This is the shell of a small horizontal toy boiler, which must hold at least 140 ml with its ends fitted, work at 1 bar and 120 C over a spirit flame, and pass a 3 bar test. From the chimney end, a 3.5 mm steam pipe enters the top at 15 mm, a 10.4 mm filler bush the top at 87.5 mm, and a 3 mm stud the underside at 91.5 mm; two caps, made to suit the bore, reach 5 mm into the ends and stand 3 mm proud. The boiler passes through a 45 mm opening in its support and may be 125 mm long over the caps. The workshop solders by hand and makes 1,000 a year.

Stock C260 brass tube of 1.75 inches (44.45 mm) passes the 45 mm opening and saves rolling and seaming a shell. Cut to 105 mm, it holds 14.6 cm² x 10.5 cm = 153 ml between its edges, before the caps change that slightly.

The wall is 0.7 mm. At 3 bar the hoop stress is 0.3 x 21.5 / 0.7 = 9.2 MPa; three times that at the edge of a hole is still only 28 MPa, which brass softened by soldering bears.

The three holes are 3.6, 10.5 and 3.1 mm, each 0.1 mm over its fitting so that silver solder can run in. They are drilled in a jig, square to the wall, because pipe and filler must stand upright. The barrel is polished once everything is soldered on.

The model, in FreeCAD:

```python
"""Boiler barrel."""

import FreeCAD as App
import Part
from FreeCAD import Vector

IN = 25.4
SOLDER_GAP = 0.1  # on the diameter
FIRE_X0 = -83
FIRE_X1 = 41
DECK_L = 25
BOILER_D = 1.75 * IN
BOILER_L = 105
END_PROUD = 3
BOILER_WALL = 0.7
STUD_D = 3
STUD_X = FIRE_X1 - 4.5
CROWN_X = FIRE_X0 + DECK_L
BOILER_X = CROWN_X + END_PROUD
VALVE_X = 32.5
BUSH_D = 10.4
PIVOT_X = -27
PORT_ARM = 13
PIPE_D = 3.5
PIPE_X = PIVOT_X - PORT_ARM
BARREL_HOLES = [(PIPE_X, 1, PIPE_D), (VALVE_X, 1, BUSH_D), (STUD_X, -1, STUD_D)]  # place, top or bottom, what goes in

X_AXIS = Vector(1, 0, 0)

outer = Part.makeCylinder(BOILER_D / 2, BOILER_L, Vector(0, 0, 0), X_AXIS)
inner = Part.makeCylinder(BOILER_D / 2 - BOILER_WALL, BOILER_L, Vector(0, 0, 0), X_AXIS)
# a quarter turn puts the seam at the side, clear of the holes
barrel = outer.cut(inner).rotated(Vector(0, 0, 0), X_AXIS, 90)

for x, side, diameter in BARREL_HOLES:
    hole = Part.makeCylinder(
        (diameter + SOLDER_GAP) / 2,
        diameter,
        Vector(x - BOILER_X, 0, side * BOILER_D / 2 - diameter / 2),
    )
    barrel = barrel.cut(hole)

result = barrel
Part.show(result)
```
